- Joins a standard motor to a helical gear stage, and holds both bearings of the pinion.
- Distances run from the motor's face towards the gears, on the pinion's axis.
- Motor, IEC 71 B14: 105 mm flange, 70 x 2.5 mm spigot, four M6 on 85 mm at 45 degrees. Customers swap motors, so a spanner must reach this joint from the gear side.
- Stage housing: face at 22.5 mm, 54 mm bore, four M5 threads on 64 mm at the same angles.
- Seal: 47 x 7 mm, at 4 to 11 mm.
- Bearings: 47 x 12 mm from 15.5 mm, and 32 x 10 mm from 49.5 mm.
- Between 40 and 53 mm the housing leaves a radius of only 19.3 mm.
- The pinion's 418 N (390 N of drive, and 150 N that pushes it off the gear) acts at 73.5 mm, with 135 N of thrust either way. The motor hangs on this part.
- Oil on the gear side, wash-down outside; 10,000 a year.

The pinion overhangs, so its front bearing should sit close to the teeth. A slim nose carries that bearing to within 19 mm of the tooth centre, with 33 mm between the bearings. The tooth force then loads it with 418 x 52 / 33 = 659 N. The nose has less than 3 mm of wall round the bearing, since the housing leaves no more room.

One 47 mm bore takes the rear bearing, a circlip and the seal. The rear bearing, held between the bore's shoulder and the circlip, takes the thrust both ways. The front one has 0.15 mm to float in the nose.

The housing's screws stand directly inside the motor's nuts. Between the flange and the housing they lie bare in open flutes, which leaves 8 mm from a stud's axis to the nearest screw. A wall round the screws would take the spanner's room.

Die casting in A380 suits the cored flange and keeps the part light. Spigot, face and bores are turned, and an O-ring groove seals the 54 mm spigot.

The part in CadQuery (millimetres):

```python
"""Motor adapter. z runs along the pinion's axis towards the motor, whose face lies at z = 98.5: a distance in the brief is 98.5 - z."""

import math
import cadquery as cq

STOCK = 0.5  # on the machined faces of die castings
DRAFT = 1.5
PLAY = 0.04  # off the diameter of a spigot
FLOAT = 0.15  # end play of a shaft between its ball bearings
LEAD_IN = 0.6  # at the mouth of a seal's seat
H32, H47 = [(d + 0.01) / 2 for d in (32, 47)]  # sliding seats of the ball bearings, H7
CLEAR = {3: 3.4, 4: 4.5, 5: 5.5, 6: 6.6, 8: 9}
B6005 = (25, 47, 12)
CLIP_47 = (49.5, 1.75, 1.85)  # DIN 472: groove, ring, groove width
B14_71 = (105, 85, 70, 2.5)
CASE_END = 76
STAGE_LONG = 98.5
ADAPTER_SPIGOT = 54
ADAPTER_CIRCLE = 64
ADAPTER_FLANGE = 11
NOSE_BEARING = 39
SLEEVE_BEARING = 71
ADAPTER_GROOVE = (ADAPTER_SPIGOT - 2.3, 72, 2)


def turned(*profile):
    """A closed (r, z) profile revolved about z."""
    return cq.Workplane("XZ").polyline(profile).close().revolve(360, (0, 0, 0), (0, 1, 0))


def rod(*profile):
    """All between the axis and an open (r, z) profile."""
    return turned((0, profile[0][1]), *profile, (0, profile[-1][1]))


def beyond(profile, way):
    """What a lathe tool takes off: all on one side of a profile, toward +z or -z."""
    far = way * 300
    return turned((profile[0][0], far), *profile, (profile[-1][0], far))


def ring(inner, outer, z, long):
    return turned((inner / 2, z), (outer / 2, z), (outer / 2, z + long), (inner / 2, z + long))


def pin(d, long):
    """A drafted boss or core pin, d across at z = 0 and thinner toward z = long."""
    return rod((d / 2, 0), (d / 2 - abs(long) * math.tan(math.radians(DRAFT)), long))


def circle_of(tool, diameter):
    """Four of a tool, on the diagonals."""
    shape = tool.val()
    return cq.Workplane("XY").polarArray(diameter / 2, 45, 360, 4).eachpoint(lambda place: shape.moved(place))


def coring(inner, outer, diameter, z, deep):
    """Drafted pockets between two radii, with ribs left around a circle of four screws."""
    sketch = (
        cq.Sketch()
        .circle(outer)
        .circle(inner, mode="s")
        .parray(diameter / 2, 45, 360, 4)
        .rect(20, 15, mode="s")
        .reset()
        .clean()
    )
    return cq.Workplane("XY", origin=(0, 0, z)).placeSketch(sketch).extrude(-deep, taper=3)


ADAPTER_BACK = STAGE_LONG - ADAPTER_FLANGE
ADAPTER_SEAT = STAGE_LONG - 8
ADAPTER_SPIGOT_CUT = [(25, 68), (ADAPTER_SPIGOT / 2 - 0.8, 68), ((ADAPTER_SPIGOT - PLAY) / 2, 69.5), ((ADAPTER_SPIGOT - PLAY) / 2, CASE_END), (39, CASE_END)]
ADAPTER_FACE_CUT = [(54, STAGE_LONG), (B14_71[2] / 2, STAGE_LONG), (B14_71[2] / 2, STAGE_LONG - 3), (H47 + LEAD_IN, STAGE_LONG - 3),
                    (H47, STAGE_LONG - 3 - LEAD_IN), (H47, SLEEVE_BEARING), (18, SLEEVE_BEARING)]
ADAPTER_NOSE_CUT = [(H32, 66), (H32, NOSE_BEARING - FLOAT), (12, NOSE_BEARING - FLOAT)]
NOSE_END = NOSE_BEARING - 2.5
SLEEVE_CLIP = SLEEVE_BEARING + B6005[2]


def adapter_casting():
    face = STAGE_LONG + STOCK
    body = rod((18.6, NOSE_END), (19.2, 61), (24, 61), (24.3, 67.5), (27.4, 67.5), (27.7, CASE_END - STOCK), (31, CASE_END - STOCK), (31.3, ADAPTER_BACK),
               (B14_71[0] / 2 - 0.3, ADAPTER_BACK), (B14_71[0] / 2, face))
    flute = rod((3.2, CASE_END - STOCK), (2.9, ADAPTER_BACK))
    body = body.cut(circle_of(flute, ADAPTER_CIRCLE))  # the screws lie bare in flutes, which leaves a spanner room at the motor's nuts
    body = body.cut(rod((13, NOSE_END), (13.2, NOSE_BEARING + STOCK), (15.2, NOSE_BEARING + STOCK), (15.7, 64.5), (19.5, 64.5), (19.8, SLEEVE_BEARING + STOCK),
                        (22.7, SLEEVE_BEARING + STOCK), (23.2, 96), (34.5, 96), (34.6, face)))
    screw = rod((2.2, ADAPTER_BACK), (2.4, ADAPTER_SEAT), (4.6, ADAPTER_SEAT), (4.9, face))
    body = body.cut(circle_of(screw, ADAPTER_CIRCLE))
    body = body.cut(circle_of(pin(6, -9.5).translate((0, 0, face)), B14_71[1]))
    body = body.cut(coring(38.5, 48.5, B14_71[1], face, 7))
    body = body.cut(coring(27.5, 33, ADAPTER_CIRCLE, 96, 5))
    notches = cq.Workplane("XY", origin=(0, 0, face)).polarArray(51, -21, 360, 2).rect(9, 14).extrude(-6.5, taper=3)
    return body.cut(notches)  # notches to prise the motor off


adapter = (
    adapter_casting()
    .cut(beyond(ADAPTER_SPIGOT_CUT, -1))
    .cut(beyond(ADAPTER_FACE_CUT, 1))
    .cut(beyond(ADAPTER_NOSE_CUT, 1))
    .cut(ring(ADAPTER_GROOVE[0], 58, *ADAPTER_GROOVE[1:]))
    .cut(ring(40, CLIP_47[0], SLEEVE_CLIP, CLIP_47[2]))
)
seat = cq.Workplane("XY", origin=(0, 0, ADAPTER_SEAT))
adapter = adapter.cut(seat.polarArray(ADAPTER_CIRCLE / 2, 45, 360, 4).circle(CLEAR[5] / 2).extrude(-4))
front = cq.Workplane("XY", origin=(0, 0, STAGE_LONG))
adapter = adapter.cut(front.polarArray(B14_71[1] / 2, 45, 360, 4).circle(CLEAR[6] / 2).extrude(-12))

result = adapter
```
